- Crank shaft that moves a shaker's platform on a 3 mm circle. Three run in parallel, so their throws must agree within 0.02 mm.
- Datum: main axis, z = 0 at the top of the upper main bearing, in mm.
- Main bearings: two 608 (8 bore, 22 outside, 7 wide), z 0 to −7 and −13 to −20. Below them come a wave washer at 1.3 fitted height and a 0.5 shim, which must be retained.
- On one of the three: a belt pulley, 16 bore, z 1.5 to 14.5, fitted from above, with an M4 set screw at z 10.5. Its balance weight must lie opposite the throw.
- Top bearings: two 698 (8 bore, 6 wide) in a housing 13 long, starting at z 16.5, with a 1.3 wave washer above, held by an M4 screw and washer.
- Load: up to 40 N sideways at 1,600 rpm. The inner rings see a load that turns with them.
- 6,000 a year.

Strength is not the issue: 40 N at the middle of the housing, 23 mm above the upper main bearing, bends the 8 mm journal there with only about 18 MPa. Accuracy of throw is, so I turn the shaft from C45 and grind both bearing seats to 7.99 mm. The rings slide on, which suits a load that does not creep round them.

The post stands 1.5 mm off the axis. The 11 mm shoulders touch only the bearings' inner rings. The upper shoulder reaches 7 mm from the main axis, inside the 8 mm radius of the body, so the pulley passes over the post and drops onto the 15.97 mm body.

A flat on the throw's side takes the set screw and fixes the pulley's angle, and with it the weight's. A groove at z −21.8 takes a circlip under washer and shim. The post's end is tapped M4, 9 mm deep.

All three shafts have the flat, so one part serves everywhere.

The model, in FreeCAD:

```python
"""Eccentric."""

import FreeCAD as App
import Part
from FreeCAD import Vector

THROW = 1.5
TABLE_Z = 52
BEARING_BORE, BEARING_W, BEARING_GAP = 8, 7, 6  # two 608-2Z on each journal
POST_BEARING_W = 6
POST_BEARING_GAP = 1
BEARING_FIT = 0.01
JOURNAL_D = BEARING_BORE - BEARING_FIT
WAVE_H = 1.3
SHIM = (14, 8, 0.5)
STACK, HOUSING_L = 2 * BEARING_W + BEARING_GAP + WAVE_H + SHIM[2], 2 * POST_BEARING_W + POST_BEARING_GAP
SHOULDER_D, ECCENTRIC_D, ECCENTRIC_FLAT, BODY_Z, POST_Z, POST_L = 11, 16, 7, (1, 15), 16.5, HOUSING_L + WAVE_H
CLIP_GROOVE = 7.6
CLIP_SLOT = 0.9
JOURNAL_L = STACK + 2.5
PULLEY_Z = 53.5
SET_SCREW_Z = 9
ECCENTRIC_FIT = 0.03
FLAT_W = 6
FLAT_Z = PULLEY_Z + SET_SCREW_Z - TABLE_Z
POST_THREAD = 9
EDGE_BREAK = 0.4


def ring(outside, inside, height):
    return Part.makeCylinder(outside / 2, height).cut(Part.makeCylinder(inside / 2, height))


def break_edge(shape, z):
    edges = [e for e in shape.Edges if abs(e.CenterOfMass.z - z) < 1e-4]
    return shape.makeChamfer(EDGE_BREAK, edges)


journal = Part.makeCylinder(JOURNAL_D / 2, JOURNAL_L, Vector(0, 0, -JOURNAL_L))
journal = break_edge(journal, -JOURNAL_L)
journal = journal.cut(ring(SHOULDER_D, CLIP_GROOVE, CLIP_SLOT).translated(Vector(0, 0, -STACK - CLIP_SLOT)))

shoulder = Part.makeCylinder(SHOULDER_D / 2, BODY_Z[0])
body = Part.makeCylinder((ECCENTRIC_D - ECCENTRIC_FIT) / 2, BODY_Z[1] - BODY_Z[0], Vector(0, 0, BODY_Z[0]))
post_shoulder = Part.makeCylinder(SHOULDER_D / 2, POST_Z - BODY_Z[1], Vector(THROW, 0, BODY_Z[1]))

post_top = POST_Z + POST_L
post = Part.makeCylinder(JOURNAL_D / 2, POST_L, Vector(THROW, 0, POST_Z))
post = break_edge(post, post_top)

shaft = journal.multiFuse([shoulder, body, post_shoulder, post]).removeSplitter()

for radius, depth in ((2, POST_THREAD), (1.65, POST_THREAD + 3)):
    shaft = shaft.cut(Part.makeCylinder(radius, depth, Vector(THROW, 0, post_top - depth)))

# the flat keys the weight opposite the throw
flat = Part.makeBox(2, ECCENTRIC_D, FLAT_W, Vector(ECCENTRIC_FLAT, -ECCENTRIC_D / 2, FLAT_Z - FLAT_W / 2))
shaft = shaft.cut(flat)

result = shaft
Part.show(result)
```
